The left skin of a robot's base hides a drive wheel and carries a round lamp. It is pulled off by hand for service. Origin on the ground between the drive wheels, x outward, y rearward, mm.

- Tyre: 200 across, axle at z 100, outer face at x 218, rising 13.
- Lamp: 200 across, 23 deep, centred at y 0, z 203. Three 3 mm screws from behind on a 186 circle, one on top; a lead enters at z 245. Its face may reach x 255.
- Magnet blocks, bonded on, stand at x 222, y ±130, z 92 and 314.
- A laser looks out between z 182 and 224, from the front edge back to y −150.
- A separate hatch fills the upper rear corner: above z 338, behind a line from (y 87, z 388) to (y 113, z 338).
- End covers meet it on arcs of radius 470, y ±231 at z 196.
- Deck at z 383; ground clearance 50.
- 300 a year.

A flat panel of 460 × 330 would drum and show every dent, so the skin is part of a sphere of radius 1800, which crowns it by about 15 mm end to end. It is thermoformed from 3 mm ABS, which suits 300 a year, then trimmed on a router.

The lamp is 23 deep and may reach x 255, while the tyre stands at 218. So the lamp sits in a well with its floor at x 227, 202 across there. The inside of that floor is at 224, 6 from the tyre, and the lamp's face comes to x 250. Round the well the sphere is cut to a flat at x 243. The well's wall has 5 degrees of draft, so the sheet leaves the tool.

A channel runs forward from the well, and the laser's slot, 43 high, is trimmed in it. The hatch's corner is cut away with a 1.5 mm seam. Three 3.4 mm holes take the lamp's screws, and a 14 mm hole its lead.

The model, in build123d:

```python
"""Left cover."""

import math
from functools import cache
from build123d import *

DECK_Z = 383
CLEARANCE = 50
CLEAR = {2: 2.4, 3: 3.4, 4: 4.5, 5: 5.5, 6: 6.6}  # clearance holes by thread
SKIN_T, SEAM = 3, 1.5
SIDE_R, SIDE_PEAK, SIDE_FLAT = 1800, 248.8, 243  # the side is a sphere with a flat round the light disc
DISC_Z, WELL_D, WELL_X, WELL_DRAFT = 203, 205, 227, 5
EDGE_Y, EDGE_Z, EDGE_R = 231, 196, 470  # the arc in which a side cover ends, front and rear
SLOT_Z0, SLOT_Z1, SLOT_Y = 180, 226, -150  # the safety laser's slot, and where it opens in the sides
HATCH = ((87, DECK_Z + 5), (113, 338, 22), (260, 338))
LIGHT_BOARD_HOLE = 14
LIGHT_PCD = 186
LIGHT_CABLE_Z = DISC_Z + 42
X = Vector(1, 0, 0)
CUT = Mode.SUBTRACT
SIDES = (1, -1)  # rear, front
SIDE_VIEW = Plane.YZ  # sketched in y and z, extruded along +x
REAR_VIEW = Plane.XZ  # sketched in x and z, extruded along -y


def outline(*corners):
    """A flat face through corners (x, y) or (x, y, radius)."""
    count, edges, ends = len(corners), [], []
    for k, corner in enumerate(corners):
        here = Vector(corner[:2])
        if len(corner) < 3 or not corner[2]:
            ends.append((here, None, here))
            continue
        back, on = ((Vector(corners[(k + step) % count][:2]) - here).normalized() for step in (-1, 1))
        half = math.radians(back.get_angle(on)) / 2
        run = corner[2] / math.tan(half)
        ends.append((here + back * run, here + (back + on).normalized() * corner[2] * (1 / math.sin(half) - 1), here + on * run))
    for (start, middle, end), following in zip(ends, ends[1:] + ends[:1]):
        if middle is not None:
            edges.append(Edge.make_three_point_arc(start, middle, end))
        if (following[0] - end).length > 1e-6:
            edges.append(Edge.make_line(end, following[0]))
    face = Face(Wire(edges))
    return face if face.normal_at().Z > 0 else -face


def slab(plane, face, start, end, mode=Mode.ADD):
    """Extrudes a face, drawn on plane, from start to end along the plane's normal."""
    extrude(plane.offset(start) * face, amount=end - start, dir=plane.z_dir, mode=mode)


def box(x0, x1, y0, y1, z0, z1, radius=0, mode=Mode.ADD):
    """A block between two corners, its upright edges rounded."""
    slab(Plane.XY, outline((x0, y0, radius), (x1, y0, radius), (x1, y1, radius), (x0, y1, radius)), z0, z1, mode)


def holes(points, way, diameter, depth):
    """Round holes that start at points and go along way."""
    add([Solid.make_cylinder(diameter / 2, depth, Plane(p, z_dir=way)) for p in points], mode=CUT)


def circle_of(pcd, count, z, start=0):
    return [(pcd / 2 * math.cos(a), pcd / 2 * math.sin(a), z) for a in (math.radians(start + 360 * k / count) for k in range(count))]


def edge_y(z):
    """Where a side cover ends, at height z."""
    return EDGE_Y - EDGE_R + math.sqrt(EDGE_R ** 2 - (z - EDGE_Z) ** 2)


def between_edges(grow):
    """The side view between the two end arcs."""
    z0, z1 = CLEARANCE - 20, DECK_Z + 20
    with BuildSketch() as view:
        with BuildLine():
            for way in SIDES:
                ThreePointArc(*((way * (edge_y(z) + grow), z) for z in (z0, EDGE_Z, z1)))
            for z in (z0, z1):
                Line((-edge_y(z) - grow, z), (edge_y(z) + grow, z))
        make_face()
    return view.face()


def well_growth(x, wall):
    return wall + (x - SIDE_FLAT) * math.tan(math.radians(WELL_DRAFT))


@cache
def side_body(wall):
    """The solid of the left side, or with wall the room behind it: a sphere with a flat, the light disc's well, and the channel that runs forward from it."""
    floor, middle, half = WELL_X - wall, (SLOT_Z0 + SLOT_Z1) / 2, (SLOT_Z1 - SLOT_Z0) / 2
    low, high = well_growth(floor, wall), well_growth(SIDE_PEAK + 2, wall)
    limits = (200 - wall, SIDE_PEAK + 1, -250 - wall, 250 + wall, 20 - wall, 410 + wall)
    with BuildPart() as flat:
        box(limits[0] - 5, SIDE_FLAT - wall, -300, 300, 0, 430)
        with BuildSketch(SIDE_VIEW.offset(floor)) as keyhole:
            with Locations((0, DISC_Z)):
                Circle(WELL_D / 2 + low)
            with Locations((-140, middle)):
                Rectangle(280, 2 * (half + low))
            fillet([v for v in keyhole.vertices() if -150 < v.X < -50], 8 - low)
            fillet([v for v in keyhole.vertices() if v.X < -270], 10)
        extrude(amount=SIDE_FLAT - WELL_X + 1, taper=-WELL_DRAFT, mode=CUT)
        if not wall:
            fillet(flat.faces().sort_by(Axis.X)[-1].inner_wires()[0].edges(), SKIN_T)
    with BuildPart() as body:
        with Locations((SIDE_PEAK - SIDE_R, 0, DISC_Z)):
            Sphere(SIDE_R - wall, rotation=(0, 0, 180))
        box(*limits, mode=Mode.INTERSECT)
        if not wall:
            slab(REAR_VIEW, outline((floor, middle - half - low), (SIDE_PEAK + 2, middle - half - high), (SIDE_PEAK + 2, middle + half + high), (floor, middle + half + low)), 0, 300, CUT)
            fillet([e for e in body.edges().filter_by(GeomType.CIRCLE) if e.length > 200 and abs(e.center().Z - middle) < half + 2 and e.center().Y < -50], SKIN_T)
        add(flat.part, mode=Mode.INTERSECT)
    return body.part


def hatch_view(grow):
    """The service hatch in side view, grown by its seam."""
    (y0, z0), (y1, z1, r), (y2, z2) = HATCH
    return outline((y0 - grow, z0), (y1 - 0.7 * grow, z1 - grow, r + grow), (y2, z2 - grow), (y2, z0))


def slot_view():
    z0, z1 = SLOT_Z0 + 1.4, SLOT_Z1 - 1.4
    return outline((-280, z0), (SLOT_Y, z0, 3.5), (SLOT_Y, z1, 3.5), (-280, z1))


def side_shell():
    add(side_body(0))
    add(side_body(SKIN_T), mode=CUT)
    slab(SIDE_VIEW, between_edges(0), 210, 260, Mode.INTERSECT)
    box(210, 260, -300, 300, CLEARANCE, DECK_Z - 0.5, mode=Mode.INTERSECT)


LIGHT_SCREWS = [(WELL_X - SKIN_T, x, DISC_Z + y) for x, y, _ in circle_of(LIGHT_PCD, 3, 0, 90)]


@cache
def make_left_cover():
    with BuildPart() as cover:
        side_shell()
        slab(SIDE_VIEW, hatch_view(SEAM), 210, 260, CUT)
        slab(SIDE_VIEW, slot_view(), 210, 260, CUT)
        holes(LIGHT_SCREWS, X, CLEAR[3], SKIN_T)
        holes([(WELL_X - SKIN_T, 0, LIGHT_CABLE_Z)], X, LIGHT_BOARD_HOLE, SKIN_T)
    return cover.part


result = make_left_cover()
```
